The rear of the crawler needs weight and a strong place to pull from. This block gives both: at least 2.4 kg, and two tow eyes that each take 1,000 N straight back.

Datum: the body's rear face, its centreline and its underside.
- Body: M6 threads at x ±14, heights 12 and 44 mm, 14.5 mm deep. Two 6 mm dowels stand out 10 mm at x ±28, height 20.
- Tow eyes, M6 with 12 mm of thread: x ±32, height 38, facing back.
- A cross block bolts on behind with M6 screws at x ±33, height 62.
- Side blocks bolt to flanks 80 mm apart with M5 screws, 14 and 38 mm behind the datum, height 72.

Stay within 55 mm behind the body, and between 5 mm below its underside and 98 mm above it. It is dragged through sewage and handled with bare hands. 30 a year.

2.4 kg in this space rules out aluminium: 80 × 55 × 103 mm of it weighs only 1.2 kg. Solid 316 does it without inserts, resists sewage and holds strong threads. I mill a plain block 80 mm wide, 48 mm long and 92 mm high, about 2.7 kg after drilling.

Four M6 screws pass through from behind. Their heads sink 26 mm deep, which leaves a 22 mm grip, so ordinary 35 mm screws reach the body's threads. The eyes pull 10 mm above the screws' middle, so with both loaded the upper two carry about 813 N each, or 813 / 20.1 = 40 MPa.

The dowels find reamed holes, 6.03 mm wide and 11 mm deep. They locate the block and take side knocks, so the screws need not.

The eyes' threads are 14.5 mm deep, more than the eye bolts' 12 mm, so the eyes seat on their collars. The cross block's threads are the same. Side threads are M5, 10 mm deep. All outside edges are broken by 0.3 mm for the hands.

The part in CadQuery (millimetres):

```python
"""Tail block. x to the right, y forward, z up; the body's rear face lies at y = -206, its centreline at x = 0 and its underside at z = 30."""

import cadquery as cq

SIDES = (1, -1)
PITCHES = {2: 0.4, 2.5: 0.45, 3: 0.5, 4: 0.7, 5: 0.8, 6: 1}
CLEARANCE = {2: 2.4, 2.5: 2.9, 3: 3.4, 4: 4.5, 5: 5.5, 6: 6.6, 8: 9}
LEAD = 0.4
BREAK = 0.3
DOWEL_PLAY = 0.03
FRAME_Z = 97
FRAME_T = 25
BODY_BOTTOM = 30
BODY_TOP = FRAME_Z + FRAME_T
BODY_REAR = -206
TAIL_W = 40
TAIL_END = -254
TAIL_SCREWS, TAIL_GRIP, TAIL_DOWEL = ((14, 42), (14, 74)), 22, (28, 50)
TOW_SCREW = (33, 92)
TOW_EYE = (32, 68)
SIDE_BLOCK_SCREWS = ((-220, 102), (-244, 102))


def tapped(body, face, spots, d, depth):
    pitch = PITCHES[d]
    return (
        body.copyWorkplane(face)
        .pushPoints(spots)
        .cboreHole(d - pitch, d, depth, depth + 2.5 * pitch)
    )


def reamed(body, face, spots, d, depth):
    return (
        body.copyWorkplane(face)
        .pushPoints(spots)
        .cskHole(d, d + 2 * LEAD, 90, depth)
        .pushPoints(spots)
        .hole(d - 0.2, depth + 1)
    )


length = BODY_REAR - TAIL_END

# Workplanes on the block's faces, each looking outwards
end = cq.Workplane("XZ", origin=(0, TAIL_END, 0))  # local (x, z)
front = cq.Workplane("ZX", origin=(0, BODY_REAR, 0))  # local (z, x)
right = cq.Workplane("YZ", origin=(TAIL_W, 0, 0))  # local (y, z)
left = cq.Workplane("ZY", origin=(-TAIL_W, 0, 0))  # local (z, y)

tail = (
    cq.Workplane("XY", origin=(-TAIL_W, TAIL_END, BODY_BOTTOM))
    .box(2 * TAIL_W, length, BODY_TOP - BODY_BOTTOM, centered=False)
    .edges()
    .chamfer(BREAK)
)
tail = (
    tail.copyWorkplane(end)
    .pushPoints([(s * x, z) for s in SIDES for x, z in TAIL_SCREWS])
    .cboreHole(CLEARANCE[6], 11, length - TAIL_GRIP)
)
tail = reamed(tail, front, [(TAIL_DOWEL[1], s * TAIL_DOWEL[0]) for s in SIDES], 6 + DOWEL_PLAY, 11)
tail = tapped(tail, right, SIDE_BLOCK_SCREWS, 5, 10)
tail = tapped(tail, left, [(z, y) for y, z in SIDE_BLOCK_SCREWS], 5, 10)
tail = tapped(tail, end, [(s * x, z) for s in SIDES for x, z in (TOW_SCREW, TOW_EYE)], 6, 14.5)

result = tail
```
